Please design the shaft that joins a plastic gear below to a propeller sleeve above in a toy rotor drive.

Measure from the lower face of the lower bush, upward, in mm. The two oil-filled bronze bushes have a 2.0 bore and span 0 to 2.5 and 20 to 22.5. The gear's hub is pressed on from below, between -4.3 and -0.2, with a bore of 1.75. The sleeve is pressed on from above; it starts at 23.3, has a bore of 1.95 and is closed at 30.3. The shaft itself goes in from above and must not drop through. Leave 0.2 of end play at the upper bush.

It turns at up to 5,800 rpm with 5.4 mN m and a pull of 0.52 N, and both presses must carry that without slipping. Use is dry, with no added oil. Quantity: 800,000 a year.

A collar is needed to stop the shaft on the upper bush. Turning it from 3.2 mm bar would cut most of the metal away, so at this quantity I head it from wire. 23MnB4 heads well and then hardens, and the journal is ground.

The diameters step so that all below the collar passes through the bushes from above: 1.8 mm at the gear, 1.96 in the bushes, then the collar, then 2.0 for the sleeve. That leaves 0.04 mm of running clearance. The collar is 0.6 mm thick and fills the space between the end play and the sleeve.

Both ends are knurled and bite 0.05 mm on diameter into the plastic, so the torque doesn't rest on a smooth press fit. Strength is ample: 5.4 N mm in the 1.8 mm end gives 16 x 5.4 / (3.14 x 1.8³), about 5 MPa. Overall length is 34 mm, with tapered ends to start the presses.

CAD program (FreeCAD, mm):

```python
"""Rotor shaft. Both ends are knurled, for the gear and the sleeve, and are drawn smooth.

The solid stands with its lower end on z = 0, which is -4.3 in the brief.
The constants that end in _Z are heights from a floor 9.5 below the lower face of the lower bush.
"""

import FreeCAD as App
import Part
from FreeCAD import Vector

BUSH_LONG = 2.5
BUSH_Z = (9.5, 29.5)
END_PLAY = 0.2  # at each bush
SHAFT_Z = 5.2
SHAFT_LONG = 34
SHAFT_D = 2
JOURNAL_D = 1.96
GEAR_SEAT_D = 1.8
COLLAR_D = 3.2
COLLAR_HIGH = 0.6
SHOULDER_Z = BUSH_Z[0] - END_PLAY
COLLAR_Z = BUSH_Z[1] + BUSH_LONG + END_PLAY


def shaft_profile(journal):
    """Radius and height round the rotor shaft, from its lower end."""
    shoulder, collar, lead = SHOULDER_Z - SHAFT_Z, COLLAR_Z - SHAFT_Z, 0.2
    return [
        (0, 0),
        (GEAR_SEAT_D / 2 - lead, 0),
        (GEAR_SEAT_D / 2, 2 * lead),
        (GEAR_SEAT_D / 2, shoulder),
        (journal / 2, shoulder + lead),
        (journal / 2, collar),
        (COLLAR_D / 2, collar),
        (COLLAR_D / 2, collar + COLLAR_HIGH),
        (SHAFT_D / 2, collar + COLLAR_HIGH),
        (SHAFT_D / 2, SHAFT_LONG - 2 * lead),
        (SHAFT_D / 2 - lead, SHAFT_LONG),
        (0, SHAFT_LONG),
    ]


points = [Vector(r, 0, z) for r, z in shaft_profile(JOURNAL_D)]
profile = Part.Face(Part.makePolygon(points + points[:1]))
shaft = profile.revolve(Vector(0, 0, 0), Vector(0, 0, 1), 360)

result = shaft
Part.show(result)
```
